A light beam is needed to hold a berry-picking head in front of a robot's elbow, with the wrist's drive and lines inside it. Measured from the elbow axis, it lies on a flat plate with M4 screws coming up at x 40 and 94, 9 mm either side of its centreline, into a tapped plate of 68 × 27 × 6.35 mm that lies inside the beam, and ends against the wrist at x 231, whose spigot, 30.5 mm square and 20 mm long, enters it and has M4 threads at x 221 in its underside and one flank. Inside run a 13 × 72 mm motor and, at the elbow end, a coil of leads 15 mm across on the centreline; head, fruit and a 5 N pull bend the beam by about 3 N m at x 94 in humid air, and 96 beams are wanted a year.

Square tube gives a flat seat on the plate, a socket for the spigot and a closed way for the lines, all from stock. The piece is 203 mm of 35 × 35 × 2 mm aluminium 6063-T6, sawn, drilled and anodised.

The 31 mm inside leaves 0.5 mm of play on the spigot. The two wrist screws sit in adjacent walls and draw the spigot into one corner, which takes out that play both ways.

The tube is much stronger than it needs to be: 3,000 N mm over a modulus of 2,120 mm³ at the screw holes is 1.4 MPa. That leaves 2 mm of wall to carry the heads of the two wrist screws without a reinforcing piece. At the elbow end the tapped plate inside takes the four screws and spreads their pull over the wall.

It starts at x 28 and stays open there for the lines. All six holes are plain 4.5 mm, each through one wall only, so no machining is needed beyond saw and drill.

CAD program (FreeCAD, mm):

```python
"""Forearm."""

import FreeCAD as App
import Part
from FreeCAD import Vector

UP = Vector(0, 0, 1)
BACK = Vector(0, 1, 0)
SIDES = (-1, 1)
CLEAR = {1.6: 1.8, 2: 2.4, 2.5: 3, 3: 3.4, 4: 4.5, 5: 5.5, 6: 6.6, 8: 9}
FOREARM = 276
TUBE, TUBE_WALL, TUBE_CORNER, TUBE_START = 35, 2, 4, 28
TUBE_SCREWS = [(x, side * 9) for x in (40, 94) for side in SIDES]
WRIST_LENGTH = 45
SPIGOT_SCREW_X = -55


def rounded_bar(size, corner, start, end):
    """A square bar along x with its long edges rounded."""
    length = end - start
    bar = Part.makeBox(length, size, size, Vector(start, -size / 2, -size / 2))
    long_edges = [e for e in bar.Edges if abs(e.Length - length) < 1e-6]
    return bar.makeFillet(corner, long_edges)


TUBE_END = FOREARM - WRIST_LENGTH
TUBE_HOLES = [(Vector(x, y, -TUBE / 2), UP) for x, y in TUBE_SCREWS]
SPIGOT_SCREW_WAYS = (BACK, UP)  # they draw the spigot into a corner of the tube
TUBE_HOLES += [(Vector(FOREARM + SPIGOT_SCREW_X, 0, 0) - way * (TUBE / 2), way) for way in SPIGOT_SCREW_WAYS]


def make_forearm():
    tube = rounded_bar(TUBE, TUBE_CORNER, TUBE_START, TUBE_END)
    tube = tube.cut(rounded_bar(TUBE - 2 * TUBE_WALL, TUBE_CORNER - TUBE_WALL, TUBE_START, TUBE_END))
    return tube.cut([Part.makeCylinder(CLEAR[4] / 2, TUBE_WALL, at, way) for at, way in TUBE_HOLES])


result = make_forearm()
Part.show(result)
```
